- Job: holds a below-elbow limb and passes its forces to an outer forearm shell. 300 a year, each to one wearer's scan.
- Datum: coupling joint plane, x toward the elbow; y toward the thumb, z toward the palm, from the arm's axis.
- Limb: ends at x = 122; the arm must hang on the elbow's bony sides, near x = 268.
- Shell: a bore 22.4 mm across at y = 8, z = 11, from x = 99 to 109. At x = 220 to 240 the shell's inside spans y = -35 to 52 and z = -40 to 40.
- The shell's sides can be reached from outside at x = 172 and 186.
- Electrodes: 27 x 18 x 9.5 mm in rubber sleeves with 1.2 mm walls, on palm and back at x = 169, tilted 11°.
- A 22 mm tube for the pull-in sock enters from the back at x = 138, y = 8.
- Loads: 570 N across at the bore, about 370 N the other way at x = 230, 200 N along the arm.
- Worn against skin, with sweat.

Every socket is different, so a mould would serve one wearer. Nylon powder printing takes the scan directly and builds the electrode seats, screw bosses and nose in one piece.

The general wall is 2 mm. Above the elbow the inside closes in by 7 mm a side while the outside runs straight on, so those wings are up to 9 mm thick where the arm hangs. Square edges on the brim would cut into the skin, so both have a 0.9 mm radius all along, nearly a full round on the 2 mm wall.

A hollow cone leads from the closed end to a 22 mm spigot. Its wall is 2.5 mm on the palm side and thins to 1.8 mm on the back, where the cone is steepest. In the bore it bears on 22 x 10 mm: 570 N gives 2.6 MPa. At the neck the socket clears the shell by only 0.3 mm a side, so the two places share the bending moment.

Four bosses, 12 mm across, take heat-set M4 inserts for the 200 N along the arm. Their holes are 5.6 mm wide, as a common M4 insert asks, and leave 3.2 mm of boss all round; 5 mm would be 0.6 mm too tight. The electrode openings leave 0.3 mm round the rubber sleeves.

CAD program (build123d, mm):

```python
"""Inner socket."""

import math
from bisect import bisect
from itertools import accumulate
from build123d import *

AXIS_HEIGHT = 48  # from the arm's axis to the pull tube's outer end
FAR = 150  # length of a cut that goes right through
SIDES = (1, -1)
SOCKET_ROWS = [(120, -20, 36, -27, 27, 2), (180, -27, 44, -32.5, 32.5, 2), (220, -34.7, 51.7, -39.7, 39.7, 2), (240, -34.7, 51.7, -39.7, 39.7, 2), (294, -34.7, 51.7, -39.7, 39.7, 2)]
LIMB_ROWS = [*SOCKET_ROWS[:-1], (268, -27.7, 44.7, -39.7, 39.7, 2), (294, -33, 50, -39.7, 39.7, 2)]
SOCKET_T = 2
SOCKET_DOME = 28
BRIM_PROUD = 4
BRIM_EDGE = 0.9  # radius on both edges of the brim, which bears on skin
BRIM = [(226, -62), (226, -42), (236, -26), (268, -14), (284, 6), (276, 26), (262, 40), (260, 60)]  # cut away on the side of the pull tube
SOCKET_SCREW_XS = (172, 186)
SOCKET_BOSS_D = 12
INSERT = (5.6, 4, 6)  # heat-set insert: hole, thread, length
SOCKET_NOSE_AT = (8, 11)
SOCKET_NOSE_D = 22
SOCKET_NOSE_L = 10
SOCKET_NOSE_T = 2.5
SOCKET_NOSE_ROOT, SOCKET_NOSE_ROOT_D = (135, 8, 0), 46
BATTERY = (70, 37, 19)
BATTERY_AT = (74, 4, -14)
PORT_AT = (138, 8)
PORT_D = 22
PORT_Z = (-AXIS_HEIGHT, -30)
ELECTRODE, ELECTRODE_AT, ELECTRODE_Z, ELECTRODE_TILT = (27, 18, 9.5), (169, 8.5), 27.4, 11  # they follow the wall, 1 proud of it
ELECTRODE_SLEEVE, ELECTRODE_LIP, ELECTRODE_SEAT = 1.2, (3.5, 0.8), 4.5  # rubber mount: wall, reach and thickness of its lip, height of its seat


def frame(origin, z_dir, x_dir=None):
    return Location(Plane(origin=origin, z_dir=z_dir, x_dir=x_dir))


def flexed(angle):
    return Rot(0, -angle, 0)


ON_ARM = Location(Plane.YZ)  # across the arm
SIDE = Plane.XZ  # side view of the arm
ELECTRODES = [Pos(*ELECTRODE_AT) * Rot(turn, 0, 0) * Pos(0, 0, ELECTRODE_Z) * flexed(ELECTRODE_TILT) for turn in (0, 180)]


def curved(points, corners=(), plane=Plane.XY):
    """A spline, closed on itself or through straight corners."""
    with BuildSketch(plane) as sketch:
        with BuildLine():
            Spline(*points, periodic=not corners)
            if corners:
                Polyline(points[-1], *corners, points[0])
        make_face()
    return sketch.sketch


def oblong(plane, centre, length, width, radius=0):
    with BuildSketch(plane) as sketch:
        with Locations(centre):
            if 2 * radius >= min(length, width):
                SlotOverall(max(length, width), min(length, width), rotation=90 * (width > length))
            elif radius:
                RectangleRounded(length, width, radius)
            else:
                Rectangle(length, width)
    return sketch.sketch


def prism(sketch, *direction):
    return Solid.extrude(sketch.face(), Vector(direction))


def rod(start, direction, diameter, length, mode=Mode.ADD):
    with Locations(frame(start, direction)):
        Cylinder(diameter / 2, length, align=(Align.CENTER, Align.CENTER, Align.MIN), mode=mode)


def hole(mouth, direction, diameter, depth):
    rod(mouth, direction, diameter, depth, Mode.SUBTRACT)


def hoop(x, y0, y1, z0, z1, above, below, mid):
    """The outline across X at x. above, below: 2 is an ellipse, 6 nearly square; mid is the height of its widest line."""
    y, half, edges = (y0 + y1) / 2, (y1 - y0) / 2, []
    for high, power in ((z1 - mid, above), (z0 - mid, below)):
        turns = [k * math.pi / 200 for k in range(201)]
        fine = [(y + half * math.copysign(abs(math.cos(t)) ** (2 / power), math.cos(t)), mid + high * round(math.sin(t), 12) ** (2 / power)) for t in turns]
        run = [0, *accumulate(math.dist(a, b) for a, b in zip(fine, fine[1:]))]
        spots = [(bisect(run, s) - 1, s) for s in (run[-1] * k / 12 for k in range(1, 12))]
        between = [[a + (b - a) * (s - run[i]) / (run[i + 1] - run[i]) for a, b in zip(fine[i], fine[i + 1])] for i, s in spots]
        ways = [Vector(0, 0, side * math.copysign(run[-1] / 12, high)) for side in SIDES]
        edges.append(Edge.make_spline([Vector(x, *p) for p in (fine[0], *between, fine[-1])], ways, parameters=list(range(13)), scale=False))
    return Wire(edges)


def even(rows, count):
    """Rows at even steps, on curves that pass through the given ones and never overshoot them."""
    steps = [math.dist(a[:5], b[:5]) for a, b in zip(rows, rows[1:])]
    rates = [[(v - u) / h for u, v in zip(a, b)] for a, b, h in zip(rows, rows[1:], steps)]
    slopes = [rates[0], *([2 * p * q / (p + q) if p * q > 0 else 0 for p, q in zip(a, b)] for a, b in zip(rates, rates[1:])), rates[-1]]
    out = []
    for i in range(count):
        s, k = i * sum(steps) / (count - 1), 0
        while k < len(steps) - 1 and s > steps[k]:
            s, k = s - steps[k], k + 1
        t, h = s / steps[k], steps[k]
        out.append([(1 + 2 * t) * (1 - t) ** 2 * a + t * (1 - t) ** 2 * h * p + t * t * (3 - 2 * t) * b + t * t * (t - 1) * h * q
                    for a, b, p, q in zip(rows[k], rows[k + 1], slopes[k], slopes[k + 1])])
    return out


def dome(row, depth):
    x, y0, y1, z0, z1, above, below, mid = row
    y = (y0 + y1) / 2
    return [(x + depth * (1 - math.sqrt(1 - f * f)), y + (y0 - y) * f, y + (y1 - y) * f, mid + (z0 - mid) * f, mid + (z1 - mid) * f, above, below, mid)
            for f in (0.15, 0.3, 0.45, 0.6, 0.75, 0.87, 0.95, 1)]


def body(rows, wall=0, start=0, end=0, count=20):
    """A smooth solid along X through rows (x, y0, y1, z0, z1, fullness, mid), with domes of the depths start and end.
    With wall: the surface that far inside, which runs out past the open ends."""
    rows = [(*r[:5], *(r[5] if isinstance(r[5], tuple) else (r[5], r[5])), r[6] if len(r) > 6 else (r[3] + r[4]) / 2) for r in rows]
    near = [(rows[max(k - 1, 0)], rows[min(k + 1, len(rows) - 1)]) for k in range(len(rows))]
    rows = [[r[0], *(r[i] + wall * math.hypot(1, (b[i] - a[i]) / (b[0] - a[0])) * (1 if i % 2 else -1) for i in range(1, 5)), *r[5:]] for r, (a, b) in zip(rows, near)]
    rows[0][0] += wall if start else -wall / 4
    rows[-1][0] -= wall if end else -wall / 4
    rows = [*(dome(rows[0], start - wall) if start else rows[:1]), *rows[1:-1], *(dome(rows[-1], wall - end)[::-1] if end else rows[-1:])]
    return Solid.make_loft([hoop(*r) for r in even(rows, count)])


def brim_cut(shift=0):
    points = [(x + shift, z) for x, z in BRIM]
    return prism(curved(points, [(320, points[-1][1]), (320, points[0][1])], SIDE.offset(FAR / 2)), 0, FAR, 0)


STRAP_X = BATTERY_AT[0] + BATTERY[0] / 2
SOCKET_BOSSES = [((x, y - side * 0.3, 0), (0, side, 0)) for x in SOCKET_SCREW_XS for y, side in zip(SOCKET_ROWS[-1][2:0:-1], SIDES)]  # their faces just pass the shell's neck


def round_electrode(more, level=0):
    return oblong(Plane.XY.offset(level), (0, 0), ELECTRODE[0] + 2 * more, ELECTRODE[1] + 2 * more, 3 + more)


def socket_nose(wall=0):
    """The cone on the socket's end, and the spigot that it carries into the shell's bulkhead."""
    with BuildPart() as part:
        for centre, diameter in ((SOCKET_NOSE_ROOT, SOCKET_NOSE_ROOT_D), ((STRAP_X + 1, *SOCKET_NOSE_AT), SOCKET_NOSE_D)):
            with BuildSketch(Plane(Pos(centre) * ON_ARM)):
                Circle(diameter / 2 - wall)
        loft()
        extrude(part.faces().sort_by(Axis.X)[0], SOCKET_NOSE_L + 2)
        if not wall:
            chamfer(part.edges().sort_by(Axis.X)[0], 1)
    return part.part


with BuildPart() as part:
    add(socket_nose() - socket_nose(SOCKET_NOSE_T))
    add(body(SOCKET_ROWS, start=SOCKET_DOME, count=26))
    for place in ELECTRODES:
        extrude(place * round_electrode(ELECTRODE_LIP[0], ELECTRODE_SEAT), -2 * ELECTRODE_SEAT)
    rod((*PORT_AT, PORT_Z[1] - 5), (0, 0, 1), PORT_D + 2 * SOCKET_T, 30)  # seat of the pull tube
    for face, out in SOCKET_BOSSES:
        rod(face, -Vector(out), SOCKET_BOSS_D, 14)
        hole(face, -Vector(out), INSERT[0], INSERT[2] + 1)
    add(body(LIMB_ROWS, SOCKET_T, start=SOCKET_DOME, count=26), mode=Mode.SUBTRACT)
    for place in ELECTRODES:
        extrude(place * round_electrode(ELECTRODE_SLEEVE + 0.3), ELECTRODE[2], both=True, mode=Mode.SUBTRACT)
    hole((*PORT_AT, 0), (0, 0, -1), PORT_D - 0.3, FAR)
    add(brim_cut(BRIM_PROUD), mode=Mode.SUBTRACT)
    fillet(part.faces().filter_by(GeomType.EXTRUSION).edges(), BRIM_EDGE)  # only the brim's face is an extruded spline

result = part.part
```
